- Keeps a camshaft journal down in its vee without braking it.
- Datum: the journal's axis. M6 studs stand 42 mm in front of it and 42 mm behind it.
- On each stud the bar lies on a thin stop nut, with a wing nut above.
- A bought spring plunger acts on the journal from above, on the axis. Its body is 6.08 mm in diameter and 6 mm long, above a 7 × 1 mm collar, and it pushes with 6 to 12 N.
- To change the shaft, the operator eases both wing nuts one turn and moves the bar aside. The nuts stay on.
- Used many times a day with oily hands. 200 a year.

With the nuts left on, one end has to pivot and the other has to leave its stud sideways. The rear hole is a plain 6.6 mm one. The front one is a 6.6 mm slot open to one side, so the bar swings about the rear stud. That leaves 2.7 mm of steel behind the slot in a 12 mm wide bar.

The bar is milled from C45 flat bar, since wing nuts are turned down on it at every change and would soon chew aluminium. The plunger is pressed into a 6 mm hole from below, 7 mm deep, with a 0.3 mm lead-in. With its drill point this leaves 1.2 mm of the 10 mm height, so the top stays closed.

Strength isn't a concern: 12 N × 84 / 4 over 100 mm³ at the plunger's hole is 2.5 MPa. The bar runs 16 mm past the front stud and 10 mm past the rear one. It is tumbled and blackened.

CAD program (CadQuery, mm):

```python
"""Hold-down bar. z = 0 is its underside, 25.75 above the journal's axis, which runs along x; the front is toward -y."""

from math import radians, tan
import cadquery as cq

CLEAR = {3: 3.4, 4: 4.5, 5: 5.5, 6: 6.6, 8: 9}
LEAD_IN = 0.5
POST_Y = 42
BAR_W, BAR_H, BAR_FRONT, BAR_REAR = 12, 10, 58, 52
PLUNGER_D = 6
PLUNGER_HOLE = 7
PLUNGER_LEAD_IN = 0.3


def point(d):
    """Length of a 118 degree drill's point."""
    return d / 2 / tan(radians(59))


def hole(y, d, depth, lead_in, blind=False):
    return (
        cq.Workplane("XZ", origin=(0, y, 0))
        .polyline([
            (0, 0),
            (d / 2 + lead_in, 0),
            (d / 2, lead_in),
            (d / 2, depth),
            (0, depth + blind * point(d)),
        ])
        .close()
        .revolve(360, (0, 0), (0, 1))
    )


bar = (
    cq.Workplane("XY")
    .center(0, (BAR_REAR - BAR_FRONT) / 2)
    .rect(BAR_W, BAR_FRONT + BAR_REAR)
    .extrude(BAR_H)
    .edges("|Z")
    .fillet(1)
)
bar = bar.cut(hole(POST_Y, CLEAR[6], BAR_H, LEAD_IN))

# Open to the side at the front post: with both wing nuts eased a turn, the bar swings aside about the rear one
slot = (
    cq.Workplane("XY")
    .center(BAR_W / 2, -POST_Y)
    .slot2D(BAR_W + CLEAR[6], CLEAR[6])
    .extrude(BAR_H)
)
bar = bar.cut(slot)
bar = bar.cut(hole(0, PLUNGER_D, PLUNGER_HOLE, PLUNGER_LEAD_IN, blind=True))

result = bar
```
